In a pipetting arm's swing drive, one rotating part has to join a belt pulley to a ball spline nut and run in bearings. With heights from the lower bearing's underside, the nut is 24 mm across, reaches from -3.6 to +32.4 mm and has a 3 mm keyway centred at 29.4; two 30 × 42 × 7 mm bearings fill 0 to 14 mm in a fixed housing, which leaves a 39 mm bore above them up to 16 mm and below them; the pulley, of 30 mm bore, sits from 16.9 mm up, with an M3 set screw at 29.4. The torque is 1.5 N m at most, the arm's weight is carried elsewhere, and the yearly need is 200.

Everything here is round and coaxial, so I turn it from 6061-T6 bar. Between the 24 mm nut and the 30 mm bearings a 3 mm wall remains, which is ample for 1.5 N m.

The 24.04 mm bore leaves a thin gap for retaining compound, which holds the nut without distorting it. Outside, the bearing seat is 30.01 mm, a light press fit. A collar 33 mm across and 2.9 mm high separates bearings and pulley: the inner ring stops against its underside, and the pulley rests on top. A groove 28.6 mm across, just below the lower bearing, takes a standard circlip, so both bearings are held without a nut or thread.

The upper end is 29.96 mm across, so the pulley slides on. One 3.2 mm cross hole at 29.4 mm lets the pulley's set screw pass into the nut's keyway. The torque then goes straight from pulley to nut.

The model, in CadQuery:

```python
"""Swing sleeve. Turns with the pulley and holds the spline nut; one set screw passes through it into the nut's keyway.
Drawn from its lower end at z = 0; the lower bearing's underside lies at z = 3.61."""

import cadquery as cq

PLATE = 6.35
ARM_PLATE_T = 4.76
TIGHT, BONDED = 0.02, 0.04  # on diameter: the bearing seat is half of TIGHT over the bearings' bore, for a press fit; the sleeve's bore is BONDED over the nut, for retaining compound
FOOT_H = 15
BASE_Z = FOOT_H + PLATE
LIFT = 120
CARRIAGE_T = 26
HOME_GAP = 1
BUMPER_L = 8
ARM_PLATE_Z = BASE_Z + BUMPER_L + LIFT + CARRIAGE_T + HOME_GAP
ARM_PLATE_TOP = ARM_PLATE_Z + ARM_PLATE_T
SLEEVE_Z, SLEEVE_L, SWING_PULLEY_Z = 177.5, 36, 198

SLEEVE_SCREW_Z = SWING_PULLEY_Z + 12.5

seat, pulley, r = ARM_PLATE_TOP - SLEEVE_Z, SWING_PULLEY_Z - SLEEVE_Z, 15 + TIGHT / 4
profile = [
    (12.3, 0),
    (14.6, 0),
    (r, 0.4),
    (r, seat - 1.6),
    (14.3, seat - 1.6),
    (14.3, seat),
    (r, seat),
    (r, seat + 14),
    (16.5, seat + 14),
    (16.5, pulley),
    (14.98, pulley),
    (14.98, SLEEVE_L - 0.4),
    (14.6, SLEEVE_L),
    (12.3, SLEEVE_L),
    (12 + BONDED / 2, SLEEVE_L - 0.3),
    (12 + BONDED / 2, 0.3),
]
sleeve = cq.Workplane("XZ").polyline(profile).close().revolve(360, (0, 0), (0, 1))
screw_hole = cq.Workplane("YZ").center(0, SLEEVE_SCREW_Z - SLEEVE_Z).circle(3.2 / 2).extrude(16)

result = sleeve.cut(screw_hole)
```
